A small diaphragm compressor runs under a sheet-steel deck in a ward, and the deck acts as a sounding board. This piece is to damp it. Datum: the deck's underside above the compressor's middle, shaft along x.

- The compressor spans x −78 to 77. Its head, x 0 to 64 and y ±32, ends 14.6 mm under the deck, and the fins on it, x 8 to 56 and y ±26, end 8.6 mm under the deck.
- It weighs 1.64 kg and stands on soft mounts of 12 N/mm in all. When the cart crosses a sill it jumps, and must not strike steel.
- Press nuts 8 mm across stand under the deck at x −66 and 38, y −39 and 81. Deck pillars 12.7 mm across stand at x −88, y −42 and 74.
- 60 a year.

A butyl damping sheet with an aluminium face, 2 mm thick, sticks to the deck and damps it. Foam 3 mm thick, glued to the aluminium, cushions the head and takes up some of the sound in the gap. Both are cut to one outline with a knife, as a laser chars butyl.

Foam alone would hardly damp the deck: 5 mm of it weighs some 0.15 kg/m² against the steel's 12, and is far too soft to hinder its bending. The butyl is sheared between steel and aluminium as the deck bends, and turns the movement into heat. I ask for a make that gives 1.5 mm steel a loss factor of at least 0.1; bare steel, screwed down, has about 0.01. The sheet covers 171 of the deck's 603 cm², or 28%. Over the whole deck that makes about 0.28 × 0.1 + 0.72 × 0.01 = 0.035, so at its resonances the deck swings only 0.01 / 0.035 = 0.3 times as far. The sheet must be rolled down hard on clean, dry steel.

The thickness of both together comes from the 8.6 mm gap. At 5 mm it leaves 3.6 mm for the compressor to move before it touches. That takes 3.6 × 12 = 43 N, nearly three times its weight, so ordinary running never reaches the foam and a hard jolt lands softly. Thicker foam would rub sooner and pass on the shaking that the mounts hold back.

In plan it is 172 x 100 mm with 8 mm corners, from x −75 to 97 and y −30 to 70. That covers nearly all of the compressor's length and the head's fins, and stays 5 mm or more from nuts and pillars. Foam this thin takes only the higher tones; the mounts must deal with the hum.

The part in build123d (millimetres):

```python
"""Lining. Acoustic foam on a damping sheet, under the deck, over the compressor. Both are drawn as one.
Here the compressor's middle is at x -97, y 0, and the deck's underside at z 140."""

from build123d import *

DECK_Z = 140
DAMPING_T, FOAM_T = 2, 3  # butyl with an aluminium face, stuck to the deck; foam under it
LINING_T = DAMPING_T + FOAM_T


def block(xs, ys, zs, mode=Mode.ADD, radius=0, along=Axis.Z):
    """A box between two x, two y and two z, with the edges along one axis rounded."""
    box = Solid.make_box(*(abs(b - a) for a, b in (xs, ys, zs)), Plane((min(xs), min(ys), min(zs))))
    add(box.fillet(radius, box.edges().filter_by(along)) if radius else box, mode=mode)


with BuildPart() as lining:
    block((-172, 0), (-30, 70), (DECK_Z - LINING_T, DECK_Z), radius=8)

result = lining.part
```
